The front bearing of a servo motor sits in a cast aluminium flange that reaches 87 °C. Its steel outer ring, 85 mm across and 19 mm wide, must not work loose there. Design the ring that goes between them; 6,000 a year.

Datum is the shoulder in the flange's hub, which has a 78 mm hole. The bearing stands on that shoulder. The hub ends 18.8 mm from it, and a screwed plate covers that end and clamps the bearing. The hub's bore will be machined H7 to suit your ring, but 4.5 mm screw holes on a 99 mm circle need at least 2 mm of metal inside them.

The bearing carries 2.3 kN radially and must run true to the flange's spigot.

Steel grows with the bearing and aluminium doesn't: over 67 K a bare aluminium bore of 85 mm would open by more than 0.05 mm. The liner is therefore S355, turned from tube.

Its outside is 90.12 ±0.017 mm for a 90 mm H7 bore. That keeps about 2.2 mm of aluminium inside the screw holes and gives the liner a 2.5 mm wall. At 87 °C the housing outgrows it by about 0.06 mm, so half of the 0.12 mm grip remains at nominal size and a little at the loosest limits. As the grip eases, the liner's bore springs open by about 0.02 mm more than the bearing grows, against over 0.05 mm in bare aluminium; the plate's clamping has to hold the ring in that play.

The bore is finished to 85 H6 only after the liner is shrunk in, because shrinking closes it and it must run true to the spigot. At 18.8 mm the liner ends flush with the hub, and the 19 mm bearing stands 0.2 mm proud. The plate thus clamps the bearing and still traps the liner. All edges have 0.5 mm chamfers.

The model, in CadQuery:

```python
"""Front liner."""

import cadquery as cq

LEAD_IN = 0.5
FRONT_BEARING = (45, 85, 19)  # 6209
FRONT_BEARING_Z = 10
FRONT_BEARING_END = FRONT_BEARING_Z + FRONT_BEARING[2]
FRONT_LINER_SEAT = 90
FRONT_LINER_GRIP = 0.12  # at 100 C the aluminium has outgrown the steel by 0.07
NIP = 0.2  # the front bearing stands out of its hub by this, so that the retainer clamps it
FRONT_HUB_END = FRONT_BEARING_END - NIP


def tube(outside, bore, length, edge=0):
    ring = cq.Workplane("XY").circle(outside / 2).circle(bore / 2).extrude(length)
    if edge:
        ring = ring.edges("%CIRCLE").chamfer(edge)
    return ring


FRONT_LINER = (FRONT_LINER_SEAT + FRONT_LINER_GRIP, FRONT_BEARING[1] + 0.01, FRONT_HUB_END - FRONT_BEARING_Z)

result = tube(*FRONT_LINER, LEAD_IN)
```
